We need a dark bowl to line the back of a toy astronaut's helmet, frame the visor with a brim, and stop and hold the visor when it is open. Kibble touches it.

From the helmet's middle (−Y front, Z up):
- The helmet's inside is half a ball of 26.9 radius behind the middle. Ahead of the middle it runs on straight to the brow band's front face, widening by 0.75 degrees a side.
- The visor is a ball of 25.0 radius with dots up to 25.6. It turns back about X by 65 degrees, where a lip of 26.1 radius along its front should meet the brim. When shut, the lip's top is level with the middle, and its ends lie 21.8 to each side.
- A springy pip on its crown, 3 wide and at 25.6 radius, then stands 25 to 26.3 degrees above the horizontal at the rear.
- The brow band leans forward by 16 degrees; its front face passes 1.9 ahead of the middle.
- Ear discs of 12 radius sit on the X axis, with rear lugs out to 14.6. The lugs' edges are square to the brow band, 9.5 below and 1.0 above the axis.
- A food trough rises to 12.3 below the middle, and the way down to it stays open.

About 2 N at the visor's tab should release it. Yearly need: 100,000.

Only 1.9 mm lies between helmet and visor, so the bowl gets a wall of 1.0: outside radius 26.8, inside 25.8. That leaves 0.1 to the helmet and 0.2 to the visor's dots.

The rim lies in the plane of the brow band's front face, so it shows as a brim flush with the band, which widens from 1.6 at the ears to 2.8 at the top. The ends of the visor's lip run against it just past 65 degrees.

A bump 3 wide inside the bowl has its crest at 25.15 radius, 27.6 degrees above the horizontal. The pip has to spring 0.45 to pass it, and then rests behind it. The release force is an estimate to be tested.

Notches clear the ear discs and their rear lugs. The liner is injection moulded in black ABS, of a food-contact grade with its colourant, and drawn square to its leaning rim, with the sprue on the crown, hidden against the helmet.

Even a pin gate leaves a stub of about 0.3, and only 0.1 is free between crown and helmet. So the gate sits in a dimple 4 across and 0.5 deep, which keeps the stub 0.2 below the bowl's outside. The wall is raised by 0.5 inside, a little wider than the dimple, to keep its 1.0. The open visor stops short of that spot.

CAD program (FreeCAD, mm):

```python
"""Helmet liner. The dark bowl in the helmet; its thick rim is the brim under the brow band. Drawn with Z square to that rim."""

import math

import FreeCAD as App
import Part
from FreeCAD import Vector

DRAFT = 0.75
SLOPE = math.tan(math.radians(DRAFT))
GAP = 0.1  # between mouldings that nest
RUN = 0.3  # between mouldings that pass each other
HELMET_IN = 26.9
BROW_TILT = 16.0
BROW_FRONT = -1.9
EAR_R = 12.0
LUG_R = 14.6
REAR_LUG = (-9.5, 1.0)
LINER_IN, LINER_FOOT = 25.8, -10.5  # the bowl behind the dark brim
GATE_R, GATE_DEPTH = 2.0, 0.5  # a dimple in the crown takes the stub that the pin gate leaves
VISOR_OPEN = 65.0
LEAD_IN = 9.0
STAY_W = 3.0
STAY_R, STAY_BITE, STAY_CREST = 25.6, 0.45, 0.6  # about 2 N at the tab shuts it again
FAR = 120.0  # beyond any piece
LINER_R = HELMET_IN - GAP
BROW = App.Placement(Vector(0, 0, 0), App.Rotation(Vector(1, 0, 0), 90 - BROW_TILT)).toMatrix()


def polar(radius, degrees):
    return radius * math.cos(math.radians(degrees)), radius * math.sin(math.radians(degrees))


def prism(corners, x0=-FAR, x1=FAR):
    """A side outline of (y, z) corners, drawn along X."""
    points = [Vector(x0, y, z) for y, z in corners]
    outline = Part.makePolygon(points + points[:1])
    return Part.Face(outline).extrude(Vector(x1 - x0, 0, 0))


def arch(radius, y0, y1, foot):
    """A notch along X, from the height foot up to an arc about the X axis."""
    start = Vector(-FAR, y0, math.sqrt(radius**2 - y0**2))
    end = Vector(-FAR, y1, math.sqrt(radius**2 - y1**2))
    arc = Part.Arc(start, Vector(-FAR, 0, radius), end).toShape()
    sides = Part.makePolygon([end, Vector(-FAR, y1, foot), Vector(-FAR, y0, foot), start])
    return Part.Face(Part.Wire([arc] + sides.Edges)).extrude(Vector(2 * FAR, 0, 0))


def crown(radius):
    """The room in the back of the helmet: half a ball that runs on forward under the brow band."""
    side, top = Vector(radius, 0, 0), Vector(0, radius, 0)
    arc = Part.Arc(side, Vector(*polar(radius, 45), 0), top).toShape()
    lines = Part.makePolygon([side, Vector(radius + EAR_R * SLOPE, -EAR_R, 0), Vector(0, -EAR_R, 0), top])
    profile = Part.Face(Part.Wire([arc] + lines.Edges))
    return profile.revolve(Vector(0, 0, 0), Vector(0, 1, 0), 360)


liner = crown(LINER_R).transformed(BROW)
liner = liner.cut(Part.makeSphere(LINER_IN))
liner = liner.cut(Part.makeBox(2 * FAR, 2 * FAR, FAR, Vector(-FAR, -FAR, BROW_FRONT - FAR)))
foot = prism([(-FAR, 0), (EAR_R - 4, 0), (EAR_R - 4, LINER_FOOT), (FAR, LINER_FOOT), (FAR, -FAR), (-FAR, -FAR)])
liner = liner.cut(foot.transformed(BROW))

# notches for the ear discs and their rear lugs
liner = liner.cut(arch(LUG_R + GAP, -REAR_LUG[1] - GAP / 2, -REAR_LUG[0] + GAP / 2, 0))
liner = liner.cut(arch(EAR_R + GAP, -EAR_R - GAP, EAR_R + GAP, -EAR_R))
liner = liner.removeSplitter()

# The bump that the open visor's stay clicks behind
crest, back = STAY_R - STAY_BITE, LINER_IN + RUN
hold = 90 - VISOR_OPEN + math.degrees((STAY_CREST + STAY_BITE + GAP) / crest)
bump = [polar(back, hold - math.degrees((back - crest) / back)), polar(crest, hold), polar(crest, hold + 1), polar(back, hold + 1 + LEAD_IN / 2)]
liner = liner.fuse(prism(bump, -STAY_W / 2, STAY_W / 2).transformed(BROW)).removeSplitter()

# The gate's dimple, with the wall raised inside to keep its thickness
wall, floor = LINER_R - LINER_IN, LINER_R - GATE_DEPTH
liner = liner.fuse(Part.makeCone(GATE_R + wall / 2, GATE_R + wall * 3 / 2, wall, Vector(0, 0, floor - wall))).removeSplitter()
liner = liner.cut(Part.makeCone(GATE_R, GATE_R + 2 * GATE_DEPTH * SLOPE, 2 * GATE_DEPTH, Vector(0, 0, floor)))

result = liner.removeSplitter()
Part.show(result)
```
